- Two of these hold a stack of battery cells squeezed between its end plates, for the life of the battery.
- They pass round both plates. Over their outer faces the plates are 456.8 mm apart; the straps' path across each plate is 340 mm wide, with 10 mm corner radii.
- Openings at both ends of that path are 16 mm wide and take a strap up to 20 mm high.
- Force: foam between the cells pushes the plates apart with 5.2 kN in all when new, and 12 kN when the cells have swollen. Two straps have four legs, so 1.3 kN a leg rises to 3 kN.
- A press holds the stack 2 mm short while the straps go on. It leaves no room for tools at the sides.
- Live cells, part of an 819 V string, lie a few millimetres inside the legs. A band of 0.5 mm polycarbonate film round the stack lies between them. Its ribs keep the legs off the cells, and measure 340.4 mm over both sides.
- 96,000 a year; dry room.

No tool reaches the sides in the press, so the strap has to be a closed ring that slips on while the stack is 2 mm short. When the press opens, the foam draws it tight.

Each leg is 19 × 1.21 mm, 23 mm². It carries 56 MPa when new and 130 MPa with swollen cells. Stainless 304 yields above 200 MPa. DC01 sheet, at 140, would leave almost nothing.

The ring's inside is 340.8 × 456.8 mm: exact in length, because that sets the squeeze, with 0.4 mm a side across the plates and 0.2 mm over the film's ribs, before the coat. Its corners have the plates' 10 mm radius.

It is cut as a strip, rolled round the corners and closed by a laser weld. The ends overlap by 30 mm in the middle of a long leg, away from the bends. A 10 degree step carries the outer end over the inner one, so the inside stays flush. The film round the stack insulates the steel from the cells. The strap's coat of epoxy powder doesn't count as insulation: it is thin on the strip's edges, and can be scratched as the ring slips on. So no strap goes on without the film.

The model, in build123d:

```python
"""Strap. Band with a laser-welded lap. The press bears on the plates between the two straps and holds the stack 2 short:
one strap is slipped on from below, one from above, and the pads then draw them tight."""

from math import radians, tan
from build123d import *

THIN = 1.21
CELL_T = 50
ROW_CELLS = 8
LINER_T = 0.5
CELL_GAP = 2.2
CELL_PITCH = CELL_T + CELL_GAP
STACK_L = ROW_CELLS * CELL_PITCH + CELL_GAP + 2 * LINER_T
END_PLATE_T = 18
END_PLATE_W = 340
END_PLATE_R = 10
STRAP_W = 3 / 4 * IN
STRAP_T = THIN
STRAP_L = STACK_L + 2 * END_PLATE_T
STRAP_LAP, STRAP_JOGGLE, STRAP_PLAY = 30, 10, 0.4  # length of the lap, angle of its step, room at each end of the plates


def folded(points, t, r=None):
    """The section of a sheet: one face follows the points, the metal lies to their left, bends have the inside radius r."""
    path = [Vector(*p) for p in points]
    ways = [(b - a).normalized() for a, b in zip(path, path[1:])]
    lefts = [Vector(-w.Y, w.X) for w in ways]
    other = [p + (a + b) * (t / (1 + a.dot(b))) for p, a, b in zip(path, [lefts[0], *lefts], [*lefts, lefts[-1]])]
    with BuildSketch() as section:
        Polygon(*path, *other[::-1], align=None)
        for k in range(1, len(path) - 1):
            outside, inside = (path[k], other[k]) if ways[k - 1].cross(ways[k]).Z > 0 else (other[k], path[k])
            fillet(section.vertices().sort_by_distance(inside)[0], r or t)
            fillet(section.vertices().sort_by_distance(outside)[0], (r or t) + t)
    return section.sketch


def strap_path():
    """The band's inner face, clockwise from the end that lies inside its lap."""
    x, y, lap = END_PLATE_W / 2 + STRAP_PLAY, STRAP_L / 2, STRAP_LAP / 2
    step = -lap - 2
    return [(-x, -lap), (-x, y), (x, y), (x, -y), (-x, -y), (-x, step - STRAP_T / tan(radians(STRAP_JOGGLE))), (-x - STRAP_T, step), (-x - STRAP_T, lap)]


path = strap_path()
middle = (END_PLATE_W / 2 + STRAP_PLAY, 0)
with BuildPart() as piece:
    for half in ([*path[:3], middle], [middle, *path[3:]]):
        extrude(folded(half, STRAP_T, END_PLATE_R), STRAP_W, dir=(0, 0, 1))

result = piece.part
```
